Fuel enters a spacecraft through a valve in its side and must reach a valve block in the middle. This line joins the two. Coordinates are in mm, outward and up, in one upright plane.
- The block's tube end is at (0, 50) and points up.
- The fill valve's tube end is at (507, 90) and points inward.
- Both ends are titanium, 6.35 outside with a wall of 0.7, and are joined by a welding head that turns round the tube; it needs about 20 of straight tube.
- Pressure is up to 25 bar, and the fluid is a toxic rocket fuel, so no joints in between.
- A heater tape is wound on later.
- One a year.

Both ends are titanium, and titanium can't be fusion-welded soundly to steel, so the line is titanium grade 2 as well. One length of tube, bent once, needs no joint between its ends.

Outside and wall match the neighbours', 6.35 × 0.7 mm, so the butt welds meet edge to edge with an even bore of 4.95 mm. Pressure asks for little: 2.5 × 4.95/(2 × 0.7) = 9 MPa.

The tube rises 40 mm from the block, turns through 90°, and runs out level. The bend has a radius of 19 mm on the centreline, three times the tube's diameter, which an ordinary bender makes without flattening it. It leaves 21 mm straight at the block, enough for the welding head; the outer end has far more.

The developed length is about 21 + 30 + 488 = 539 mm. The long straight run is easy to wind with heater tape.

CAD program (CadQuery, mm):

```python
"""Fill line."""

import cadquery as cq

APOTHEM = 570
SIDE_SKIN = 0.5
SIDE_CORE = 12
SIDE_T = SIDE_CORE + 2 * SIDE_SKIN
INSIDE = APOTHEM - SIDE_T
LINE_D = 6.35
LINE_WALL = 0.7
LINE_BEND = 19
FEED_FROM = 50
FILL_TO = INSIDE - 50
FILL_LEVEL = 90

# From the valves out to the service side; x is the apothem, y the height
path = (
    cq.Workplane("XY")
    .moveTo(0, FEED_FROM)
    .lineTo(0, FILL_LEVEL - LINE_BEND)
    .tangentArcPoint((LINE_BEND, LINE_BEND))
    .lineTo(FILL_TO, FILL_LEVEL)
)
d = LINE_D
wall = LINE_WALL

result = (
    cq.Workplane("XZ", origin=(0, FEED_FROM, 0))
    .circle(d / 2)
    .circle(d / 2 - wall)
    .sweep(path)
)
```
